The rotor core of a servo motor is a stack 50 mm long on a shaft, with magnets glued round it. Design its sheet.
- Shaft: 32.05 mm ground seat with a keyway 5.98 wide, its floor 13.5 from the axis. The core is pressed on and passes on 23.3 N m.
- Magnets: ten to a row, each an arc of 33° with an inner radius of 38.1 mm. They must be placed evenly without a jig.
- There are two rows, each half the stack long. Cogging repeats every 6°, so one row must sit 3° round from the other, on the same straight keyway.
- Speed up to 3000 rpm.
- 12,000 rotors a year, with as few tools as possible. The press frees one piece a stroke.
- The stator's sheet, of the same steel, has a bore of 85.6 mm.

The two rows need 3° between them, yet share one keyway. I put the key tab 1.5° off the middle of a pole. Half the sheets go on as punched and half turned over, which gives 1.5° each way from a single die.

With 0.5 mm M400-50A a rotor takes 100 sheets, so 1.2 million a year come off a progressive die.

The outside is 76.2, to match the magnets. Ten arcs of 33° on a 36° pitch leave gaps of 2.0 between them. A nib 1.8 wide and 0.6 high stands in each gap and places the magnets.

The bore is 32, for a press of 0.05 on the shaft. The tab is 5.9 wide and stops at 13.7 from the axis, 0.2 above the keyway's floor, so that the bore and not the tab centres the sheet.

CAD program (FreeCAD, mm):

```python
"""Rotor lamination. Nibs place the magnets. The key tab lies 1.5 degrees off a pole, so a sheet turned over skews its row."""

import FreeCAD as App
import Part
from FreeCAD import Vector

SHEET_T = 0.5
POLES, SKEW, CORE_D, CORE_BORE = 10, 1.5, 76.2, 32
NIB_W, NIB_H, TAB_W, TAB_R = 1.8, 0.6, 5.9, 13.7

# It fits in the stator sheet's bore, but the press frees one piece a stroke: it has a die and strip of its own
sheet = Part.makeCylinder(CORE_D / 2, SHEET_T)
sheet = sheet.cut(Part.makeCylinder(CORE_BORE / 2, SHEET_T))

nib = Part.makeBox(2 * NIB_H, NIB_W, SHEET_T, Vector(CORE_D / 2 - NIB_H, -NIB_W / 2, 0))
nibs = [
    nib.rotated(Vector(0, 0, 0), Vector(0, 0, 1), 90 + SKEW + (i + 0.5) * 360 / POLES)
    for i in range(POLES)
]

tab = Part.makeBox(TAB_W, 5, SHEET_T, Vector(-TAB_W / 2, TAB_R, 0))
tab = tab.makeFillet(0.4, [e for e in tab.Edges if e.BoundBox.ZLength > SHEET_T / 2])

result = sheet.multiFuse(nibs + [tab]).removeSplitter()
Part.show(result)
```
